In a toy cannon a spring drives this piston forward to blow a gel bead out; a toothed sector draws it back, about five times a second.

Datum: the bore's axis and the cylinder head's face; x to the rear.
- Cylinder: 19 mm bore, ends at x = 41.
- Seal: a standard O-ring, 16.5 x 1.5 mm. It should drag little, and let air in as the piston goes back.
- Spring: 10 mm outside, 86.3 mm long at rest, with its rear seat at x = 94.3. It pushes with 9 to 17 N. A fixed guide inside it begins at x = 50.5.
- Sector: module 1, seven teeth of a 16-tooth gear, 5 mm wide. Its axis lies at x = 51, 16 mm below the bore's.
- Stroke: about 28 mm; a wall stops it at 32.
- Guide slots 2.4 mm high lie on both sides, level with the axis, from x = 41.5.
- 30,000 a year.

Head, rack and guides in one light piece mean a moulding, and PA6 takes the blows at the end of each shot.

The head is 18.6 mm in the 19 mm bore. The ring lies in a groove 15.4 mm across and 2.2 wide, deeper than its cord, so it only touches the bore. Two 4 mm ports run from the face into the groove. On the shot, pressure gets under the ring and pushes it outward; on the way back the ring moves forward and air passes through the ports.

The body is a 13.5 mm tube with the spring inside, seated 8 mm behind the face. That keeps the piston to 49.5 mm, and lets it slide back over spring and guide.

Seven rack teeth of module 1, 4.4 mm wide, hang below with their pitch line 8 mm from the axis. At 17 N a tooth sees about 10 MPa. Two wings, 2 mm thick and 18.4 mm across, run in the slots and keep the rack facing the sector.

CAD program (CadQuery, mm):

```python
"""Piston. Its ring only touches the bore; two ports let the shot's pressure under it, and let air past it on the way back.

x runs to the rear and y up. The cylinder head's face lies at x = -13, and the bore's axis at y = 42 (BORE_Z), z = 0.
"""

import math
import cadquery as cq

SIDES = (-1, 1)
COARSE = 1
COARSE_BACKLASH = 0.15
BORE_Z = 42
CYLINDER = 20
CYLINDER_WALL = 0.5
HEAD_FACE = -13
PISTON = 13.5
PISTON_END = 36.5
PISTON_FLOOR = -5
PISTON_GROOVE = 15.4
RING_GROOVE_WIDTH = 2.2
PISTON_PORT, PISTON_PORT_FLOOR = 4, 7
SECTOR_AT = (38, 26)
SECTOR_TEETH = 16
SECTOR_CUT_TEETH = 7
SECTOR_FACE = 5
RACK_LAST_TOOTH = 34.7


def spin(profile):
    """Revolves a profile of (radius, x) about the bore's axis."""
    return (
        cq.Workplane("XY", origin=(0, BORE_Z, 0))
        .polyline([(x, radius) for radius, x in profile])
        .close()
        .revolve(360, (0, 0, 0), (1, 0, 0))
    )


RACK_Y = SECTOR_AT[1] + COARSE * SECTOR_TEETH / 2
PISTON_WING, PISTON_RING_X = (9.2, 2), HEAD_FACE + 3

head, ring, groove = CYLINDER / 2 - CYLINDER_WALL - 0.2, PISTON_GROOVE / 2, [PISTON_RING_X + side * RING_GROOVE_WIDTH / 2 for side in SIDES]
pitch, tip, root = math.pi * COARSE, RACK_Y - COARSE, RACK_Y + 1.25 * COARSE
half = lambda y: pitch / 4 - COARSE_BACKLASH / 2 + (y - RACK_Y) * math.tan(math.radians(20))
teeth = [RACK_LAST_TOOTH - k * pitch for k in reversed(range(SECTOR_CUT_TEETH))]
rack = [(x + way * half(y), y) for x in teeth for way, y in ((-1, root), (-1, tip), (1, tip), (1, root))]

piston = spin([(0, HEAD_FACE), (head, HEAD_FACE), (head, groove[0]), (ring, groove[0]), (ring, groove[1]), (head, groove[1]),
               (head, PISTON_RING_X + 2.6), (PISTON / 2, PISTON_RING_X + 2.8), (PISTON / 2 - 0.1, PISTON_END), (0, PISTON_END)])
for side in SIDES:
    port = (
        cq.Workplane("XY", origin=(0, 0, side * PISTON_PORT_FLOOR))
        .moveTo(HEAD_FACE - 1, BORE_Z - PISTON_PORT / 2)
        .rect(groove[1] - HEAD_FACE + 1, PISTON_PORT, centered=False)
        .extrude(side * (CYLINDER - PISTON_PORT_FLOOR))
    )
    piston = piston.cut(port)
piston = piston.union(
    cq.Workplane("XY")
    .polyline([*rack, (rack[-1][0], root + 1.2), (rack[0][0], root + 1.2)])
    .close()
    .extrude(SECTOR_FACE / 2 - 0.3, both=True)
)
piston = piston.union(
    cq.Workplane("XY")
    .center(PISTON_END - 6, BORE_Z)
    .box(12, PISTON_WING[1], 2 * PISTON_WING[0])
)
piston = piston.cut(
    spin([(0, PISTON_END), (5.5, PISTON_END), (5.15, PISTON_FLOOR), (3.4, PISTON_FLOOR), (3.3, HEAD_FACE + 2.4), (0, HEAD_FACE + 2.4)])
)

result = piston
```
